- Operating face of a spin coater, set with gloved hands and wiped clean of resist.
- Datum: u from the middle, v up from the lower edge, in mm.
- Three-digit readouts 37.7×19 at u −62, v 100/60, each behind a glued pane.
- Pushwheel banks at u 0/46, v 100/60: body 28×22, bezel 31×24. Rocker at (−70, 19): body 19×12.7, bezel 21×15. All snap in; their catches grip 2 behind the bezel.
- Buttons Ø9 at u 87, v 101/61/31. Lamps Ø3 at (0, 83), (46, 83), (87, 116), (87, 76).
- Control board 12 behind the back, held at u −89/−27/75, v 42/117.
- The rocker switches the mains; the panel's earth wire plugs onto a 6.3 tab, welded on behind at (−45, 19).
- Lies on a steel frame leaning back 15°, with M3 threads at u ±87, v 10/130.
- Room: 212 between the cover's sides, 138.7 up the slope.
- A hand leans on it with 100 N at (87, 117).
- Yearly: 500.

Fourteen openings in a flat sheet suit laser cutting, which needs no tool for 500 a year. DC01 steel takes a hand's push and can be earthed. The snap-in parts fix the thickness at 2 mm.

The sheet measures 211 × 138 mm and so fits between the cover's sides with 0.5 mm each.

Powder coating narrows every opening by about 0.16 mm, so they are cut larger. The banks' openings are 28.4 × 22.4 mm, which leaves 0.12 mm a side round the body, and the bezel still hides the edge by 0.8 mm. The rocker's opening is 19.4 × 13.2 mm. The buttons get 10 mm holes, so that they move freely, and the lamps 3.6 mm.

The readouts' openings of 41 × 23 mm show the whole display and leave sheet round them for gluing the panes.

Four countersunk holes keep the screw heads flush for wiping. The control board's posts and the earth tab are to be welded on behind before coating, so they need no holes in the face. The tab and the posts' threads are to be masked from the powder, which would insulate the earth wire's terminal.

CAD program (build123d, mm):

```python
"""Front panel."""

from build123d import *

FLAT_SINK = 6.3
FLAT_CLEAR = 3.6
WIDTH = 215
COVER_T = 1.5
COVER_BEND = 1.5
COVER_PLAY = 0.5  # a side, for two coats of powder and the folds; the cover's sides spring in with 7 N and lie tight
CHASSIS_W = WIDTH - 2 * (COVER_T + COVER_PLAY)
WALL_W = CHASSIS_W
PANEL_H, PANEL_T = 138, 2
PANEL_SCREW_U, PANEL_SCREW_V = 87, (10, 130)
PANEL_SCREW_AT = [(u, v) for u in (-PANEL_SCREW_U, PANEL_SCREW_U) for v in PANEL_SCREW_V]
ROWS = (100, 60)  # speed above, time below
DISPLAY_U = -62
DISPLAY_AT = [(DISPLAY_U, v) for v in ROWS]
WINDOW_W, WINDOW_H, WINDOW_CORNER = 41, 23, 1
LOW_BANK_U, HIGH_BANK_U = 0, 46
BANK_AT = [(u, v) for u in (LOW_BANK_U, HIGH_BANK_U) for v in ROWS]
BANK_W = 28
BANK_H = 22
BANK_PLAY = 0.4
BUTTON_U, BUTTON_V = 87, {"Pause": 101, "Vacuum": 61, "Start": 31}
BUTTON_HOLE = 10
LAMP_HOLE = 3.6
STAGE_LAMP_V = 83
LAMP_OVER_BUTTON = 15
RUN_LAMP_AT = [(LOW_BANK_U, STAGE_LAMP_V), (HIGH_BANK_U, STAGE_LAMP_V), (BUTTON_U, BUTTON_V["Pause"] + LAMP_OVER_BUTTON)]
VACUUM_LAMP_AT = (BUTTON_U, BUTTON_V["Vacuum"] + LAMP_OVER_BUTTON)
LAMP_AT = [*RUN_LAMP_AT, VACUUM_LAMP_AT]
ROCKER_AT = (-70, 19)
ROCKER_HOLE_W, ROCKER_HOLE_H = 19.4, 13.2  # 19.2 x 13 when coated

with BuildPart() as panel:
    with BuildSketch():
        with Locations((0, PANEL_H / 2)):
            RectangleRounded(WALL_W, PANEL_H, COVER_BEND)
        with Locations(DISPLAY_AT):
            RectangleRounded(WINDOW_W, WINDOW_H, WINDOW_CORNER, mode=Mode.SUBTRACT)
        with Locations(BANK_AT):
            Rectangle(BANK_W + BANK_PLAY, BANK_H + BANK_PLAY, mode=Mode.SUBTRACT)
        with Locations(ROCKER_AT):
            Rectangle(ROCKER_HOLE_W, ROCKER_HOLE_H, mode=Mode.SUBTRACT)
        with Locations([(BUTTON_U, v) for v in BUTTON_V.values()]):
            Circle(BUTTON_HOLE / 2, mode=Mode.SUBTRACT)
        with Locations(LAMP_AT):
            Circle(LAMP_HOLE / 2, mode=Mode.SUBTRACT)
    extrude(amount=-PANEL_T)
    with Locations(PANEL_SCREW_AT):
        CounterSinkHole(FLAT_CLEAR / 2, FLAT_SINK / 2, counter_sink_angle=90)

result = panel.part
```
